An autoclave's round door hangs on a vertical hinge. This part joins the door to the hinge.

Distances are horizontal, from the centre of the door's mounting pad toward the hinge.

- The pad is 76 mm square and has four M10 threads on a 40 mm square.
- The hinge pin's axis is at 162 mm, and 32 mm behind the part's back face.
- Two ears for the pin, 9.5 mm thick and 44 mm wide, are welded to the back face, with 134.5 mm between them.
- At 100 degrees of swing the part's end strikes fixed stops, and must then lie 28 mm beyond the pin's axis.
- The door weighs about 50 kg, centred 345 mm from the pin.
- The door is locked in its frame before the hinge is bolted up, so the joint must allow about 1 mm of shift any way.
- Wet room, wiped daily; 120 a year.

A flat tapered plate is enough: 230 mm long, 84 mm wide at the pad and 154 mm at the hinge. The wide end matches the outer faces of the two ears, so each is welded along its full width. The end is cut 28 mm past the pin to meet the stops.

In its own plane the plate hardly works; the door's weight gives about 5 MPa through the bolt holes. The ears ask for more. They take the weight as a couple, 490 x 345 / 144 = 1.2 kN each, and it acts 32 mm behind the plate and twists it. That is why I use 9.53 mm plate and not thin sheet.

The four holes are 12 mm for M10 bolts. The leaf can shift 1 mm any way to suit the locked door, and is then clamped.

It is laser cut from stainless 304, which stands the daily wiping, with 3 mm radii on the pad end's corners.

The part in CadQuery (millimetres):

```python
"""Hinge leaf."""

import cadquery as cq

PLATE_10 = 9.53
HINGE_X = 345
PAD_X = 183
PAD_W = 76
PAD_BOLTS = 40
LEAF_TAIL = 28
LEAF_STRAIGHT = 65
LEAF_ROOT_W = 84
KNUCKLE_L = 128
HINGE_FLANGE_T = 3
EAR_GAP = KNUCKLE_L + 2 * HINGE_FLANGE_T + 0.5
LEAF_W = EAR_GAP + 2 * PLATE_10

tail, root = HINGE_X - PAD_X + LEAF_TAIL, -PAD_W / 2 - 2
shoulder = HINGE_X - PAD_X - LEAF_STRAIGHT
leaf = (
    cq.Workplane("XY")
    .polyline([
        (root, -LEAF_ROOT_W / 2),
        (shoulder, -LEAF_W / 2),
        (tail, -LEAF_W / 2),
        (tail, LEAF_W / 2),
        (shoulder, LEAF_W / 2),
        (root, LEAF_ROOT_W / 2),
    ])
    .close()
    .extrude(PLATE_10)
    .edges("|Z").edges("<X")
    .fillet(3)
    .faces(">Z").workplane(origin=(0, 0, 0))
    .rarray(PAD_BOLTS, PAD_BOLTS, 2, 2)
    .hole(2 * 6)  # play to centre the door
)

result = leaf
```
